A wall-clinging drone stands on round steel magnets. This part covers a magnet's rear edge, which would otherwise be chipped by knocks and mark whatever it touches in the van.

- Magnet: 35 mm across, 25 mm long; its front face must stay bare.
- On its back, leads leave at up to 15 mm from the axis, and a release screw presses at up to 14.5 mm with the magnet square. Both need free access.
- The magnet tilts 5° every way, about a point on its axis 11.1 mm behind its back. A fixed carrier, in which the release screw turns, lies 7.6 mm behind its back, and the end of a beam 22 mm from its axis, beside the rear edge. Neither may be touched.
- No working load, only knocks. Steel walls reach 60 °C.
- It stays on for the magnet's life.
- 100 a year, each as light as can be.

Only the edge needs cover, so the part is a thin cap with an open middle. I print it in PA12, which is tough against knocks, unharmed at 60 °C, and needs no mould for 100 pieces a year.

The wall is 0.8 mm. A 3 mm skirt goes round the magnet with 0.1 mm of glue, and a 0.8 mm lip turns in over the back. The lip's opening is 32 mm across, so with the magnet square the leads stay 1.0 mm or more inside it, and the release screw 1.5 mm. A 5° tilt shifts the magnet's back by 11.1 × sin 5° = 1.0 mm against the screw, which leaves the screw 0.5 mm. A 31 mm opening would leave it nothing: at full tilt it could rub on the lip. The lip is 1.6 mm wide. The magnet's front 22 mm stay bare.

Outside it measures 36.8 mm. That leaves 3.6 mm to the beam's end and 6.8 mm to the carrier with the magnet square, enough for the 5° tilt. The outer rear edge is rounded by 0.8 mm, so that it doesn't mark what it touches.

CAD program (CadQuery, mm):

```python
"""Magnet guard. Caps the pot's rear edge."""

import cadquery as cq

BOND = 0.1
MAGNET_D = 35
GUARD_T, GUARD_L, GUARD_BORE = 0.8, 3, 32  # the ring on each magnet's back; its bore clears the release screw at full tilt

guard = (
    cq.Workplane("XY", origin=(0, 0, -GUARD_L))
    .circle(MAGNET_D / 2 + BOND + GUARD_T)
    .extrude(GUARD_L + GUARD_T)
    .faces(">Z")
    .edges()
    .fillet(GUARD_T)
    .faces("<Z")
    .workplane()
    .circle(MAGNET_D / 2 + BOND)
    .cutBlind(-GUARD_L)
    .faces(">Z")
    .workplane()
    .hole(GUARD_BORE)
)

result = guard
```
